When a mural printer stands idle, a silicone cap seals its nozzles. During printing the cap needs a place on the machine where it stays clean inside and isn't lost.

What the holder has to suit:
- The cap's opening is 33.8 x 39.8 mm with 2.9 mm corners, and its skirt is 6 mm deep. It is pushed on and pulled off by hand, and must stay on while the machine moves.
- The holder goes on the rear face of an aluminium mast, 30 mm wide, with a vertical slot in its middle for an M5 slot nut.
- There is 50 mm of free depth behind that face, cap included.
- The only load is the pull of a hand. Splashes of water-based ink are likely.
- 200 a year are needed.

The cap grips whatever fills its opening, so the dock is a plug of 34.6 x 40.6 mm with 3.3 mm corners. That is 0.4 mm larger than the opening on each side, and the soft skirt stretches over it. An 0.8 mm chamfer leads it on.

A closer fit wouldn't be certain to grip. Powder printing holds about ±0.3 mm on this size, so a plug of 34 x 40 mm could come out at 33.7 x 39.7 mm, 0.1 mm smaller than the opening, and the cap would fall off. This one comes out 0.25 to 0.55 mm larger than the opening on each side, which the silicone still stretches over.

The plug is 12 mm thick. The skirt covers 6 mm of that and the other 6 mm stands clear of the mast, so fingers can get behind the cap's rim.

One M5 screw holds it. The head lies in a 10 mm recess, 9.5 mm deep, so that it doesn't touch the inside of the cap. The 2.5 mm floor under the head is enough for a hand's pull, but the screw itself presses harder. At 0.5 N m it clamps with about 500 N, which is 15 N/mm² on the 33 mm² under its head, a third of what PA12 bears. The usual 5 N m for M5 would crush the floor, so the screw is tightened to 0.5 N m and set in threadlocker.

At 200 a year a mould isn't worthwhile. Nylon powder printing gives the shape without tooling, and PA12 is not harmed by water-based ink.

The model, in FreeCAD:

```python
"""Cap dock. z = 0 lies on the mast's rear face and z points away from it; y runs along the mast's slot."""

import FreeCAD as App
import Part
from FreeCAD import Vector

CLEARANCE = {3: 3.4, 4: 4.5, 5: 5.5}
DOCK_T = 12
DOCK_SEAT = 2.5
DOCK_GROW = 0.3  # a side over the nozzle block, so that a plug that is printed small still holds the cap
JET_BLOCK = (34, 40, 3)


def jet_block(grow, length):
    """The outline of the print head's nozzle block, grown by so much a side."""
    width, height, radius = JET_BLOCK
    width, height = width + 2 * grow, height + 2 * grow
    block = Part.makeBox(width, height, length, Vector(-width / 2, -height / 2, 0))
    corners = [e for e in block.Edges if abs(e.CenterOfMass.z - length / 2) < 0.01]
    return block.makeFillet(radius + grow, corners)


dock = jet_block(DOCK_GROW, DOCK_T)
dock = dock.makeChamfer(0.8, [e for e in dock.Edges if e.CenterOfMass.z > DOCK_T - 0.01])
dock = dock.cut(Part.makeCylinder(CLEARANCE[5] / 2, DOCK_T))
dock = dock.cut(Part.makeCylinder(10 / 2, DOCK_T - DOCK_SEAT, Vector(0, 0, DOCK_SEAT)))

result = dock
Part.show(result)
```
